A sliding yoke on a tube flaring tool must not run off the hinge end of its two die bars. Each bar gets one pin underneath to stop it, so 8,000 are needed a year. The bar is 16 mm thick with a reamed 4 mm through hole, and the pin goes in from below once the yoke is on. Measured from the hole's axis, the yoke's flat face should stop at 3.5 mm. The yoke's lips are 5 mm deep below the bar's underside, and the tool should stand level on lips and pins together. The pin takes repeated knocks from a yoke pushed by hand, on damp building sites, and must not work loose.

At 8,000 a year, a small headed pin is a cold-heading job: C10C wire, two blows, then a rolled knurl and a black finish.

The head is 7 mm across, which puts its edge 3.5 mm from the axis where the yoke must stop. It is 5 mm high, the same as the lips, so the tool stands level.

The shank is 4.08 mm over the knurl in a 4 mm hole, and that interference holds it. Its 10 mm length is twice the head's height, which resists the tipping effect of a knock, and it stays 6 mm below the bar's top face. A lead-in of 0.3 mm on the radius starts it straight in the hole. The head's lower edge is chamfered by 0.5 mm.

The part in CadQuery (millimetres):

```python
"""Stop pin. Knurled shank; the head is as tall as the yoke's lips, so that the tool stands level."""

import cadquery as cq

EDGE = 0.5
STOP_D = 4
STOP_HEAD_D, STOP_L, STOP_LEAD = 7, 10, 0.3
KNURL = 0.08  # over the reamed hole
LIP = 5

r, head = (STOP_D + KNURL) / 2, STOP_HEAD_D / 2

result = (
    cq.Workplane("XZ")
    .polyline([
        (0, -LIP),
        (head - EDGE, -LIP),
        (head, EDGE - LIP),
        (head, 0),
        (r, 0),
        (r, STOP_L - EDGE),
        (r - STOP_LEAD, STOP_L),
        (0, STOP_L),
    ])
    .close()
    .revolve(360, (0, 0, 0), (0, 1, 0))
)
```
